- Keeps a sliding safety shutter in its track on a lens mount, and lets three laser beams through.
- Datum: the mount's front face; y = 0 at the middle beam, z = 0 at the mount's foot.
- Beams: at y −11.5, 0 and 11.5, z 48 at the front face. They enter the mount's lens 14 mm apart, and it draws them together toward its focus.
- Shutter: steel, 3 mm thick, in a track 3.3 mm deep. Its body is 44 mm wide, from z 23 to 63; a 32 mm stem runs on upward past the mount's top at z 106. Its slot for the beams is 36 x 6 mm. It rises 10 mm to block them.
- Mount: M3 threads at y ±32, z 44 and 92.
- A spring under the shutter bulges 2.4 mm out of the face, up to z 33 when the shutter is raised.
- A camera's corner stands 1.7 mm off the face at y −39.3, up to z 43.
- Only light sliding contact; indoors.
- 200 a year.

What the track lacks is a front wall, and a flat plate supplies it. I laser it from 2 mm aluminium and anodise it black, since it faces the beams.

- **Height:** z 37 to 100. The lower edge stays 4 mm above the spring, which bulges out of the mount and would otherwise strike it. The upper part holds the stem, so the shutter cannot tip out when raised.
- **Width:** 74 mm. This covers the 44 mm shutter and leaves room for screws beside the track. It ends 2.3 mm short of the camera's corner; a plate 80 mm wide would hit it.
- **Slot:** 36 x 6 mm, level with the shutter's own when that is down. It leaves 6.5 mm beyond the outer beams' axes. When the shutter rises 10 mm, its slot starts 4 mm above this one, with solid steel between.
- **Fixing:** four 3.4 mm holes for M3 screws. With the plate on, the shutter keeps 0.3 mm of play.

The part in build123d (millimetres):

```python
"""Shutter plate."""

from build123d import *

T = 2
BEAM_H = 48
SHROUD_H = 98
SHUTTER_SCREWS = [(s * 32, z) for s in (-1, 1) for z in (44, 92)]
SUB = Mode.SUBTRACT


def prism(plane, face, length, mode=Mode.ADD):
    extrude(plane * face, length, dir=plane.z_dir, mode=mode)


def wall_x(x):
    return Plane.YZ.offset(x)


def flange(plane, a, b, leg, t):
    """A square bend, inner radius t, on the edge a-b of a sheet that lies left of it; leg is the outside length, negative under the plane."""
    a, b, up = plane.from_local_coords(a), plane.from_local_coords(b), plane.z_dir * (1 if leg > 0 else -1)
    out, leg = (b - a).normalized().cross(plane.z_dir), abs(leg)
    with BuildSketch() as section:
        with Locations((0, 2 * t)):
            Circle(2 * t)
            Circle(t, mode=SUB)
        Rectangle(2 * t, 2 * t, align=Align.MIN, mode=Mode.INTERSECT)
        with Locations((t, 2 * t)):
            Rectangle(t, leg - 2 * t, align=Align.MIN)
    start = Plane(a + (plane.z_dir - up) * t / 2, out, out.cross(up))
    extrude(start * section.face(), (b - a).length, dir=b - a)


def pan(plane, u0, u1, v0, v1, t, left=0, right=0, low=0, high=0, cuts=()):
    """Sheet to outside sizes, with a flange on each edge that has a leg; cuts are wires."""
    u0, u1, v0, v1 = u0 + 2 * t * bool(left), u1 - 2 * t * bool(right), v0 + 2 * t * bool(low), v1 - 2 * t * bool(high)
    corners = [(u0, v0), (u1, v0), (u1, v1), (u0, v1)]
    prism(plane, Face(Wire.make_polygon(corners), list(cuts)), t)
    for a, b, leg in zip(corners, corners[1:] + corners[:1], (low, right, high, left)):
        if leg:
            flange(plane, a, b, leg, t)


def rounds(spots, d, about=(0, 0)):
    return [Wire.make_circle(d / 2, Plane((u + about[0], v + about[1], 0))) for u, v in spots]


def window(u0, u1, v0, v1):
    return Wire.make_polygon([(u0, v0), (u1, v0), (u1, v1), (u0, v1)])


with BuildPart() as plate:
    pan(wall_x(0), -37, 37, BEAM_H - 11, SHROUD_H + 2, T, cuts=rounds(SHUTTER_SCREWS, 3.4) + [window(-18, 18, BEAM_H - 3, BEAM_H + 3)])

result = plate.part
```
